Behind the rubber face of a suction pad on a glass lifter lies a stiff core, which links the rubber to the lifter's brackets. Heights are from the glass, positions from the pad's centre.

- Rubber is moulded round the core. Its face is flat out to 124 mm radius, 4 mm up; beyond that a lip must flex freely. At least 7 mm of rubber lies under the core.
- Two bracket feet rest at height 28 mm, within 82 mm radius. Each has three M6 screws on a 69 mm radius, at 42°, 90° and 138°, and the same opposite. They reach 9 mm down.
- Two springs, 15 mm across and 17 mm long when fitted, stand at (±45, 0) below a tube at height 35 mm.
- At (−38, 64) a G1/8 hose elbow enters from above and a G1/8 screen from below, 6 mm each.
- No other leak path may reach the glass side.
- Pull: 3.9 kN. Outdoors.
- 1,200 a year.

At 1,200 a year a permanent die pays, and a light core helps a lifted tool, so this is A356, gravity die cast.

The underside lies at 12 mm, which leaves 8 mm of rubber. The disc is 230 mm across and ends 9 mm inside the start of the lip, so the lip stays free. A 180 mm hub, 16 mm thick, gives the bracket feet their seat. Outside it the plate slopes down to a 4.5 mm rim, since only rubber hangs there. Rim and hub walls lean inward toward the top, so the casting leaves the die. The hub is cast higher and milled to 28 mm.

The six M6 holes are blind: with the drill point they end 13.7 mm down, and 2.3 mm of metal keeps the vacuum in. The port is threaded right through for elbow and screen. The spring pockets are 16 mm wide and 10 mm deep: 7 mm of gap plus 10 gives the 17 mm.

The part in CadQuery (millimetres):

```python
"""Pad plate. With stock: the casting, whose hub stands that much higher."""

from math import cos, radians, sin
import cadquery as cq

SIDES = (1, -1)
DRILL_POINT = 0.3  # length of a 118 degree point, in diameters
PORT_D = 9.73
HUB_D = 180
PLATE_LOW = 12
PLATE_TOP = 28
PAD_PORT = (-38, 64)
PAD_PLATE_RIM = [(115, PLATE_LOW), (114.5, 16.5), (HUB_D / 2, 21.5), (HUB_D / 2 - 0.2, 26)]
HUB_FILLET = 3
BRACKET_SCREW_R, BRACKET_SCREW_ANGLES = 69, (42, 90, 138)
PAD_SPRING_AT, POCKET_D, POCKET_DEPTH = 45, 16, 10


def polar(radius, angle):
    return radius * cos(radians(angle)), radius * sin(radians(angle))


COARSE = {3: 0.5, 4: 0.7, 5: 0.8, 6: 1, 8: 1.25, 10: 1.5}
TAP_DRILL = {4: 3.3, 5: 4.2, 6: 5, 8: 6.8, 10: 8.5}


def tapped(size, depth, spare=2):
    """The solid to cut for a tapped hole, down from the origin."""
    d, drill_depth = TAP_DRILL[size], depth + spare * COARSE[size]
    return (
        cq.Workplane("XZ")
        .polyline([
            (0, 0),
            (size / 2, 0),
            (size / 2, -depth),
            (d / 2, -depth),
            (d / 2, -drill_depth),
            (0, -drill_depth - DRILL_POINT * d),
        ])
        .close()
        .revolve(360, (0, 0, 0), (0, 1, 0))
        .val()
    )


BRACKET_SCREWS = [polar(BRACKET_SCREW_R, a) for a in BRACKET_SCREW_ANGLES]

stock = 0

hub_top = PLATE_TOP + stock
part = (
    cq.Workplane("XZ")
    .polyline([(0, PLATE_LOW), *PAD_PLATE_RIM, (HUB_D / 2 - 0.3 - stock / 20, hub_top), (0, hub_top)])
    .close()
    .revolve(360, (0, 0, 0), (0, 1, 0))
    .edges(cq.selectors.RadiusNthSelector(2))  # foot of the hub
    .fillet(HUB_FILLET)
)

if not stock:
    screw_hole = tapped(6, 10.6, 1.6)
    part = (
        part.copyWorkplane(cq.Workplane("XY", origin=(0, 0, PLATE_TOP)))
        .pushPoints([(s * x, s * y) for s in SIDES for x, y in BRACKET_SCREWS])
        .cutEach(lambda loc: screw_hole.moved(loc), True)
        .pushPoints([PAD_PORT])
        .hole(PORT_D)
        .pushPoints([(s * PAD_SPRING_AT, 0) for s in SIDES])
        .hole(POCKET_D, POCKET_DEPTH)
    )

result = part
```
